Needed: the shaft of an idler pulley for a toothed belt, 600 a year. It turns at up to 1,000 rpm in a dry, dusty shop and passes on no torque.

- It carries a separate toothed rim, bore 18 mm with a 0.5 mm lead-in at one end, and 21.08 long, centred on the belt. The rim must not creep or turn on it.
- Two 6002 bearings (bore 15, width 9) have their inner faces 11.5 mm either side of the belt's middle. Their inner rings turn with the shaft.
- Between rim and bearing, on each side, sit a 0.46 mm belt flange and a 0.5 mm shim, both with bores just over 15.
- The housing has a cover beyond each bearing, so nothing needs to stick out.
- The belt is 20 wide, with up to 520 N in each of its two runs, both pulling the same way.

Turned from 303 stainless, which cuts freely and needs no plating that would upset the fits. The shaft has three steps and is the same from both ends, so it can't go in the wrong way round.

The middle is 18.04 mm across and 21.08 long, a press fit in the rim. The ends are 15.01 mm, a light press in the bearings. The two shoulders at ±10.54 mm carry flange and shim, and so set the bearings' distance. The ends stop flush with the bearings at ±20.5 mm, and 0.5 mm chamfers there start the bearings on. The rim starts by the lead-in in its own bore.

Strength isn't the issue. Each bearing takes 520 N, centred 5.5 mm outside the shoulder, so the 15 mm neck sees 520 × 5.5/331 mm³ = 9 MPa.

The part in build123d (millimetres):

```python
"""X idler pulley."""

import math
from types import SimpleNamespace as Sizes
from build123d import *

LEAD_IN = 0.5
SEAT_FIT = 0.01  # on a bearing's seat, k6
RAIL_15 = Sizes(width=15, height=15, waist=11, pitch=60, screw=4, hole=4.5, head=7.5, sink=5.3,  # size 15 profile rail
                top=28, gap=4.3, block_width=34, block_length=61.4, steel_length=39.4, holes=26, deep=5)
RAIL_SEAT = 36
SLIDE = Sizes(length=220, under=RAIL_SEAT + RAIL_15.top, top=76, blocks=72, lug=72, end_wall=6)
X_CLAMP = Sizes(width=27, top=SLIDE.under, tension=58, lock=-8.5, press=6.5)
BELT_FLANGE = Sizes(thick=0.46, shim=0.5, gap=0.4, play=0.2)
BELT_3M = Sizes(pitch=3, back=0.8, land=0.38, tooth=1.2, tooth_r=0.87, groove=1.28, groove_r=0.91, tip_r=0.3)  # HTD 3M
RIM_FIT = 0.04  # on the seat of a pulley's rim, a press fit
BEARING_6002 = Sizes(name="6002", bore=15, d=32, width=9, ring=20.4, shim=21, groove=33.7, groove_width=1.3, clip=1.2)  # groove DIN 472
STUB_D = 14
XA = Sizes(name="X", length=1456, width=80, top=48, side=58, crown=64, rails=(16,), slots=(-20, 20), ports=(-34.5, 6, 34.5),
           belt=BELT_3M, belt_at=-15, belt_width=20, teeth=30, core=18, channel=40.5, clamp=X_CLAMP, pocket=23, pocket_low=14.5, pocket_r=4.2,
           bearing=BEARING_6002, shoulder=28, flange=(23.5, 18), flange_screw=5, flange_deep=8,
           cap_width=26, cap_seat=55, cap_height=10.5, cap_crown=60, pegs=((37, 0), (45, 0)), housings=(65, 65))


def outline(corners):
    """A face from corners (x, y), or (x, y, radius) where the corner is rounded."""
    ends = []
    for before, (x, y, *radius), after in zip(corners[-1:] + corners[:-1], corners, corners[1:] + corners[:1]):
        here = Vector(x, y)
        if radius:
            a, b = (Vector(*before[:2]) - here).normalized(), (Vector(*after[:2]) - here).normalized()
            half = math.acos(a.dot(b)) / 2
            leg, rise = radius[0] / math.tan(half), radius[0] / math.sin(half) - radius[0]
            ends.append((here + a * leg, here + (a + b).normalized() * rise, here + b * leg))
        else:
            ends.append((here,))
    edges = []
    for corner, following in zip(ends, ends[1:] + ends[:1]):
        if len(corner) == 3:
            edges.append(Edge.make_three_point_arc(*corner))
        if (following[0] - corner[-1]).length > 1e-6:
            edges.append(Edge.make_line(corner[-1], following[0]))
    face = Face(Wire(edges))
    return face if face.normal_at().Z > 0 else -face


def turned(corners, mode=Mode.ADD):
    """Revolves corners (radius, z) about z."""
    revolve(Plane.XZ * outline(corners), Axis.Z, mode=mode)


def shaft_corners(steps, bore=0):
    """The outline of a shaft from (diameter, from, to) rows, chamfered at both ends."""
    corners = [(d / 2, z) for d, start, end in steps for z in (start, end)]
    (r0, z0), (r1, z1) = corners[0], corners[-1]
    return [(bore / 2, z0), (r0 - LEAD_IN, z0), (r0, z0 + LEAD_IN), *corners[1:-1], (r1, z1 - LEAD_IN), (r1 - LEAD_IN, z1), (bore / 2, z1)]


def rim_face(axis):
    return axis.pocket / 2 - BELT_FLANGE.shim - BELT_FLANGE.thick


def pulley_steps(axis, low=0, high=0):
    """Rows (diameter, from, to) of a pulley's shaft; low and high: how far its drive stubs reach from the belt's middle."""
    b, face = axis.bearing, rim_face(axis)
    end = axis.pocket / 2 + b.width
    steps = [(b.bore + SEAT_FIT, -end, -face), (axis.core + RIM_FIT, -face, face), (b.bore + SEAT_FIT, face, end)]
    return [(STUB_D, -low, -end)] * bool(low) + steps + [(STUB_D, end, high)] * bool(high)


axis = XA
low = 0
high = 0

with BuildPart() as wheel:
    turned(shaft_corners(pulley_steps(axis, low, high)))

result = wheel.part
```
